When a 600 V switch opens, its blade draws an arc that has to be split and cooled. Four of these plates stand in each of three moulded chambers, so we need 36,000 a year.

Take the chamber's mouth as datum. The chamber is 25 mm wide, with facing grooves 2.2 mm high and 2.2 mm deep that run 28 mm in from the mouth; a plate slides into each pair. These are the sizes at the mouth: the moulding's draft narrows each groove to 1.6 mm high at its inner end, where a pair measures 28.8 mm from floor to floor. Once the chamber is fitted, a wall in front of the mouth keeps the plates in. It leaves them a gap of 0.5 mm at the first plate, growing to 0.7 mm at the fourth; a slot in it, 6.6 to 7 mm wide at these heights, lets the blade through. The blade is 2 mm thick and moves in the chamber's middle plane, across all four plates in turn. At the first plate it reaches 18 mm in from the mouth, at the others less. It must never touch a plate. Normal current is 30 A, with faults to 10 kA, so expect hot gas and brief arcing on the surface.

An arc is drawn towards iron, so the plates are plain magnetic steel, DC01. At 1.5 mm they enter the 2.2 mm grooves easily and still have 0.1 mm to spare at the narrow inner end, so steel, nickel and any burr together must stay within 1.6 mm.

Each plate is 28 mm long, the grooves' depth, and 28.6 mm wide, which puts 1.8 mm into the groove on either side. A slot, open towards the mouth, lets the blade through. It is 6 mm wide, 2 mm clear of the blade on each face, and 21.5 mm deep, about 3 mm beyond the blade's furthest reach. The 6.5 mm of steel behind it joins the two legs, and the arc is pulled towards that closed end.

At 36,000 a year, a flat shape with one slot is best blanked in a single die. The corners are rounded to 1 mm and the plates tumbled, so they enter the grooves without scraping. They are nickel plated against rust, since zinc would boil off under the arc.

The part in FreeCAD (millimetres):

```python
"""Arc plate."""

import FreeCAD as App
import Part
from FreeCAD import Vector

SHEET = 1.5
ARC_L = 28
ARC_W = 28.6


def slot(start, end, width):
    """A slot along x, round at its start and square at its end."""
    r = width / 2
    z = -SHEET / 2
    a = Vector(start[0], start[1] + r, z)
    b = Vector(start[0] - r, start[1], z)
    c = Vector(start[0], start[1] - r, z)
    d = Vector(end[0], end[1] - r, z)
    e = Vector(end[0], end[1] + r, z)
    wire = Part.Wire([
        Part.Arc(a, b, c).toShape(),
        Part.LineSegment(c, d).toShape(),
        Part.LineSegment(d, e).toShape(),
        Part.LineSegment(e, a).toShape(),
    ])
    return Part.Face(wire).extrude(Vector(0, 0, SHEET))


part = Part.makeBox(ARC_L, ARC_W, SHEET, Vector(-ARC_L, -ARC_W / 2, -SHEET / 2))
part = part.cut(slot((-18.5, 0), (5, 0), 6))

# upright edges at both ends, including the mouth of the slot
corners = [
    e for e in part.Edges
    if abs(e.CenterOfMass.z) < 1e-4
    and (abs(e.CenterOfMass.x) < 1e-4 or abs(e.CenterOfMass.x + ARC_L) < 1e-4)
]
part = part.makeFillet(1, corners)

result = part
Part.show(result)
```
